Each hose inlet of a firefighting robot has a check flap that swings on a fixed 4 mm pin, 55 mm long, and this part is the flap's hinge barrel. The pin crosses an 82 mm round bore, 34 mm off its axis. The flap is a 4 mm stainless plate of about 0.1 kg whose back lies 4 mm from the pin's centre, with a 20 mm wide ear there. When shut, the flap must settle flat on its seat, which takes the water's pressure. Fire water with grit runs through. 200 a year.

The seat carries the pressure, so the hinge only has to guide 0.1 kg of flap and let it settle. That allows a loose fit: a 4.2 mm bore on the 4 mm pin, which also tolerates some grit.

The outside is 8 mm, since the flap's back lies 4 mm from the pin's centre. The tube then touches the plate along a line and can be welded there without a spacer. The wall is 1.9 mm.

A long barrel keeps the flap from cocking, but the round bore limits it. At the tube's outermost line, 38 mm off the axis, the bore is only 30.8 mm wide. I make the tube 30 mm long and chamfer its ends, which leaves just under 1 mm at each. It reaches 5 mm past the ear on both sides. It is turned from 304, the same as the flap.

The model, in CadQuery:

```python
"""Flap knuckle."""

import cadquery as cq

EDGE = 0.5  # lead-in chamfer on turned ends, shoulders and bores

result = (
    cq.Workplane("XY", origin=(0, 0, -15))
    .circle(8 / 2)
    .circle(4.2 / 2)
    .extrude(30)
    .edges("%CIRCLE")
    .chamfer(EDGE)
)
```
